- Closes the filling mouth of a drone's spray tank. A gloved hand opens it at every refill.
- Datum: z along the neck's axis, outward.
- Neck: HDPE, outside thread 112 mm with 5 mm pitch, from z = 3 to 19. Above that it is plain, 105 mm. On its rim stands a sealing bead, 96 to 99 mm across, with its top at z = 26.
- Tank under the neck: a round stub of 110 mm, up to z = 3. The part must not bottom on it.
- Gasket: a sponge ring, 107.5 x 92 x 3 mm, that stays in this part. The bead should press it by 30%.
- Torque: about 2 N m to open.
- The tank breathes elsewhere; inside pressure stays under 20 mbar.
- Pesticides, sun, drops onto gravel.
- 500 a year.

Polypropylene resists the chemicals and survives a fall. Plain grades turn brittle in the sun and in frost, so I take an impact copolymer, stabilised against UV with carbon black. The ceiling is at z = 28.1, so the bead squeezes the gasket from 3 to 2.1 mm. The seat is 106.6 mm wide, and the 107.5 mm gasket stays in by its own press.

Only the gasket may stop the cap. Its mouth is therefore counterbored to 113 mm for the first 3 mm, which clears the tank's stub, and the thread begins behind that. The neck's 16 mm of thread lets go after about three turns.

For wet gloves there is a bar across the top, 94 mm long and 15 mm high. At 2 N m each end needs 2 / 0.094 = 21 N. The bar is hollow from below, so its walls are near 3 mm, with 1.8 mm left under the notch in its top, and it doesn't sink. The rim is 135 mm across and gives a second hold.

An inside thread would need an unscrewing core. For 500 a year I mould a plain bore and cut the thread on a lathe. Until then the skirt is 5.5 to 6 mm thick, about twice the other walls, and can sink or hide voids. It needs a long hold under pressure in the mould, with the gates on the top face straight above the skirt; fed through the 3 mm top, it would lose the pressure as that freezes first. The first blanks must be sawn through to look for voids.

The model, in CadQuery:

```python
"""Filler cap."""

import math

import cadquery as cq

DRAFT = 1
NECK_D = 112
NECK_H = 26
NECK_PITCH = 5
CAP_D = 135
CAP_WALL = 3
CAP_GRIP = (94, 18, 15)
CAP_RING = (26.5, 28)
GASKET_T = 3
GASKET_SQUEEZE = 0.3
CAP_MOUTH = (113, 3)  # the thread starts behind a counterbore that clears the tank's stub

CAP_CEILING = NECK_H + (1 - GASKET_SQUEEZE) * GASKET_T
CAP_TOP = CAP_CEILING + CAP_WALL
CAP_RIM, CAP_SEAT_D = CAP_TOP - 11, NECK_D - 1.083 * NECK_PITCH  # the gasket's seat has the thread's minor diameter


def cap_blank():
    """A screw cap with a hollow, notched bar to turn it by and a lug under its rim, before its thread is cut."""
    length, width, height = CAP_GRIP
    skirt, mouth, crest, dish = NECK_D / 2 + CAP_WALL, CAP_MOUTH[0] / 2, CAP_SEAT_D / 2 + 0.25, CAP_TOP - 0.8
    body = (
        cq.Workplane("XZ")
        .polyline([
            (0, CAP_CEILING), (CAP_SEAT_D / 2, CAP_CEILING), (crest, CAP_MOUTH[1] + mouth - crest),
            (mouth, CAP_MOUTH[1]), (mouth + 0.1, 0), (skirt, 0), (skirt + 0.3, CAP_CEILING),
            (CAP_D / 2 - 2.6, CAP_CEILING), (CAP_D / 2 - 2.3, CAP_RIM), (CAP_D / 2, CAP_RIM),
            (CAP_D / 2 - 0.3, CAP_TOP), (44, CAP_TOP), (43, dish),
            (CAP_RING[1] + 0.3, dish), (CAP_RING[1], CAP_TOP), (CAP_RING[0], CAP_TOP),
            (CAP_RING[0] - 0.3, dish), (0, dish),
        ])
        .close()
        .revolve(360, (0, 0, 0), (0, 1, 0))
        .edges(">Z")
        .edges(cq.selectors.RadiusNthSelector(-1))
        .fillet(2)
    )

    # fins from the ends of the bar to the edge of the cap, with sloping tops
    inner, outer, top = length / 2 - 2.6, CAP_D / 2 - 3, CAP_TOP + height - 1
    slope = (
        cq.Workplane("XZ")
        .polyline([(inner, top), (inner + 21, top - 6), (inner + 21, top + 1)])
        .close()
        .extrude(width, both=True)
    )
    fins = (
        cq.Workplane("XY", origin=(0, 0, CAP_TOP - 1))
        .pushPoints([((inner + outer) / 2, -4), ((inner + outer) / 2, 4)])
        .rect(outer - inner, 2.4)
        .extrude(height, taper=DRAFT)
        .cut(slope)
    )

    notch = (
        cq.Workplane("XZ")
        .center(0, CAP_TOP + height + 14)
        .circle(30.4 / 2)
        .extrude(width, both=True)
    )

    draft = 2 * 12 * math.tan(math.radians(DRAFT))
    lug = (
        cq.Workplane("XY", origin=(1.25 - CAP_D / 2, 0, CAP_RIM))
        .rect(1.9, 8)
        .workplane(offset=-12)
        .rect(1.9 - draft, 8 - draft)
        .loft(ruled=True)
    )

    return (
        body.union(grip(0, CAP_TOP - 1, height + 1))
        .union(fins)
        .union(fins.mirror("YZ"))
        .cut(notch)
        .union(lug)
        .cut(cap_hollow())
    )


def grip(inset, z, height):
    return (
        cq.Workplane("XY", origin=(0, 0, z))
        .sketch()
        .rect(CAP_GRIP[0] - 2 * inset, CAP_GRIP[1] - 2 * inset)
        .vertices()
        .fillet(6 - inset)
        .finalize()
        .extrude(height, taper=6)
    )


def cap_hollow():
    return grip(CAP_WALL - 0.6, CAP_TOP - 0.5 - CAP_WALL, CAP_GRIP[2] + 0.5)


result = cap_blank().cut(cq.Workplane("XY").circle(NECK_D / 2).extrude(NECK_H))
```
